Datum: the rover's axes, with x forward, y = 0 on the centreline and z up from the ground.

- Job: hold the hazard camera on the rover's nose and cover its lead.
- Camera: a cylinder 28 mm across and 44 mm long, with its lead at the back. It sits on the centreline and looks forward and about 46° down.
- Body: a double-curved plastic skin that passes about (x 754, z 570), (736, 636) and (682, 722).
- Lead hole in the skin: 36.5 mm across, along x, at y = 0 and z = 640.
- Above: a raised panel begins at about z = 688.
- Below: the seam between the body's shells lies at z = 570. The upper shell must still lift off.
- Load: its own weight and light knocks, in dry dust.
- Two a year.

The back has to follow a double-curved skin, and only two are needed a year. That points to printing in PA12, where the curve costs nothing. The back is cut to the body's own surface with a gap of 0.8 mm for glue and paint.

A plug 36.2 mm across enters the 36.5 mm hole and centres the hood. A 20 mm bore through the plug takes the lead.

The lower front face slopes, so the camera's seat is square to it: 28.5 mm across and 44 mm deep, which brings the lens flush. PA12 comes out to about ±0.3 mm, so a seat drawn at 28.15 mm could print at 27.85 mm and refuse the 28 mm camera. Drawn at 28.5 mm, it prints at 28.2 to 28.8 mm and takes the camera without sanding. The camera is glued in with a thick epoxy, which fills the play of up to 0.8 mm. The seat breaks into the lead bore, so no separate channel is needed.

The hood is 108 mm wide and lies between z = 588 and 680, clear of the seam and of the panel above. Its outer edges are rounded to 5 mm.

CAD program (FreeCAD, mm):

```python
"""Nose hood."""

import math
import FreeCAD as App
import Part
from FreeCAD import Vector

SEAT_PLAY = 0.5  # round the camera: 0.2 is left when the print comes out 0.3 small
WAIST = (688, 118, -596, 754, 360, 14, 2.85)
TUB_ROWS = [(295, 0, -385, 520, 262, 8, 3), (297, 0, -415, 585, 281, 8, 3), (318, 0, -470, 660, 306, 8, 3.1), (347, 0, -548, 709, 335, 8, 3.05),
            (400, 0, -585, 734, 350, 11, 2.95), (480, 15, -591, 746, 354.5, 13, 2.9), (585, 65, -593.5, 751, 357.5, 14, 2.87), WAIST]
TOP_ROWS = [(906, 0, -5, 165, 84, 2, 2), (902, 0, -50, 240, 118, 2.1, 2.1), (890, 4, -100, 345, 160, 2.3, 2.2), (872, 12, -160, 450, 203, 2.6, 2.25),
            (852, 24, -330, 535, 246, 4, 2.3), (843, 60, -555, 608, 292, 9, 2.35), (814, 114, -587, 682, 333, 12, 2.4), (757, 127, -593.5, 736, 355, 13, 2.65), WAIST]
WIDEST_X = 110
DIP = [(-700, 0.2), (100, 0), (300, 0.05), (450, 0.24), (600, 0.58), (700, 0.86), (800, 1.12)]  # x, share of a row's dip
RING_POINTS, RING_STEP = 64, 2
STAND_OFF = 0.8  # fittings stand this far off the formed skin
HOOD_Z, HOOD_PLUG_D, HOOD_W = 640, 36, 108
HOOD_SIDE = [(660, 680), (756, 676), (794, 630), (750, 588), (660, 588)]
SENSOR_D, SENSOR_L = 28, 44  # cameras and instruments


def smooth(table, x):
    """The row at x, on curves that pass through a table's rows and never overshoot them."""
    xs = [row[0] for row in table]
    k = min(max(sum(v <= x for v in xs) - 1, 0), len(xs) - 2)

    def slope(i, j):
        rates = [(table[m + 1][j] - table[m][j]) / (xs[m + 1] - xs[m]) for m in (i - 1, i) if 0 <= m < len(xs) - 1]
        return 2 * rates[0] * rates[-1] / (rates[0] + rates[-1]) if rates[0] * rates[-1] > 0 else 0
    h = xs[k + 1] - xs[k]
    t = (x - xs[k]) / h
    return [(1 + 2 * t) * (1 - t) ** 2 * table[k][j] + t * (1 - t) ** 2 * h * slope(k, j) + t * t * (3 - 2 * t) * table[k + 1][j] + t * t * (t - 1) * h * slope(k + 1, j)
            for j in range(1, len(table[0]))]


def waterline(row):
    """Evenly spaced points round one row of the body, from the middle of the tail."""
    z, dip, tail, nose, half, full_tail, full_nose = row
    widest, fine, side = min(WIDEST_X, (tail + nose) / 2 + 25), [], []
    for k in range(721):
        c, s = -math.cos(k * math.pi / 720), math.sin(k * math.pi / 720)
        reach, n = (nose - widest, full_nose) if c > 0 else (widest - tail, full_tail)
        r = (abs(c) ** n + abs(s) ** n) ** (-1 / n)
        fine.append((widest + reach * r * c, half * r * s))
    run = [0]
    for a, b in zip(fine, fine[1:]):
        run.append(run[-1] + math.dist(a, b))
    for k in range(RING_POINTS // 2 + 1):
        s = run[-1] * k / (RING_POINTS // 2)
        i = min(sum(v <= s for v in run) - 1, 719)
        x, y = (a + (b - a) * (s - run[i]) / (run[i + 1] - run[i]) for a, b in zip(fine[i], fine[i + 1]))
        side.append((x, y, z - dip * smooth(DIP, x)[0]))
    return side + [(x, -y, z) for x, y, z in side[-2:0:-1]]


def skin_net(which, inset=0.0):
    """Rings of poles for the "tub" or the "top", from its flat end to the waist, set in by inset."""
    rows, way = (TUB_ROWS, 1) if which == "tub" else (TOP_ROWS, -1)
    table = [(k, *(v for p in waterline(row) for v in p)) for k, row in enumerate(rows)]
    last, net = (len(rows) - 1) * RING_STEP, []
    rings = [[Vector(*flat[i:i + 3]) for i in range(0, len(flat), 3)] for flat in (smooth(table, k / RING_STEP) for k in range(last + 1))]
    for k, ring in enumerate(rings):
        net.append([])
        for i, p in enumerate(ring):
            along = Vector()
            if k:
                along = along + (p - rings[k - 1][i]).normalize()
            if k < last:
                along = along + (rings[k + 1][i] - p).normalize()
            else:
                along = Vector(0, 0, way)
            inward = (ring[(i + 1) % RING_POINTS] - ring[i - 1]).cross(along).normalize() * way
            q = p + inward * inset
            net[-1].append(Vector(q.x, q.y, p.z + way * inset if k == 0 else p.z if k == last else q.z))
    return net


def bezier_span(a, b, c, d):
    return [(a + b * 4 + c) / 6, (b * 2 + c) / 3, (b + c * 2) / 3, (b + c * 4 + d) / 6]


def ring_spans(ring):
    return [bezier_span(*(ring[(j + k) % RING_POINTS] for k in range(4))) for j in range(RING_POINTS)]


def bezier_face(poles):
    surface = Part.BezierSurface()
    surface.increase(3, 3)
    for u, row in enumerate(poles, 1):
        for v, pole in enumerate(row, 1):
            surface.setPole(u, v, pole)
    return surface.toShape()


def bezier_edge(poles):
    curve = Part.BezierCurve()
    curve.setPoles(poles)
    return curve.toShape()


def skin_faces(net):
    """One smooth surface over a net of poles, as bicubic patches with a flat end."""
    net = [[a * 2 - b for a, b in zip(net[0], net[1])], *net, [a * 2 - b for a, b in zip(net[-1], net[-2])]]
    rows = [ring_spans(ring) for ring in net]
    faces = [bezier_face([bezier_span(*(rows[i + k][j][m] for k in range(4))) for m in range(4)]) for i in range(len(net) - 3) for j in range(RING_POINTS)]
    return faces + [Part.Face(Part.Wire([bezier_edge(poles) for poles in rows[1]]))]


def envelope(gap=STAND_OFF):
    """The whole body, grown by the gap that its fittings keep."""
    return Part.Solid(Part.Shell([face for which in ("tub", "top") for face in skin_faces(skin_net(which, -gap))]))


def hood_eye():
    """The hazard camera looks forward and down, out of the hood's lower face."""
    (x0, z0), (x1, z1) = HOOD_SIDE[2:4]
    return Vector(0.6 * x0 + 0.4 * x1, 0, 0.6 * z0 + 0.4 * z1), Vector(z0 - z1, 0, x1 - x0)


side = [Vector(x, -HOOD_W / 2, z) for x, z in HOOD_SIDE]
hood = Part.Face(Part.makePolygon(side + side[:1])).extrude(Vector(0, HOOD_W, 0))
hood = hood.makeFillet(5, hood.Edges)
hood = hood.cut(envelope())

plug_base, forward = Vector(700, 0, HOOD_Z), Vector(1, 0, 0)
hood = hood.fuse(Part.makeCylinder(HOOD_PLUG_D / 2 + 0.1, 50, plug_base, forward))
hood = hood.cut(Part.makeCylinder(10, 55, plug_base, forward))

eye, look = hood_eye()
result = hood.cut(Part.makeCylinder((SENSOR_D + SEAT_PLAY) / 2, SENSOR_L, eye, look * -1))
Part.show(result)
```
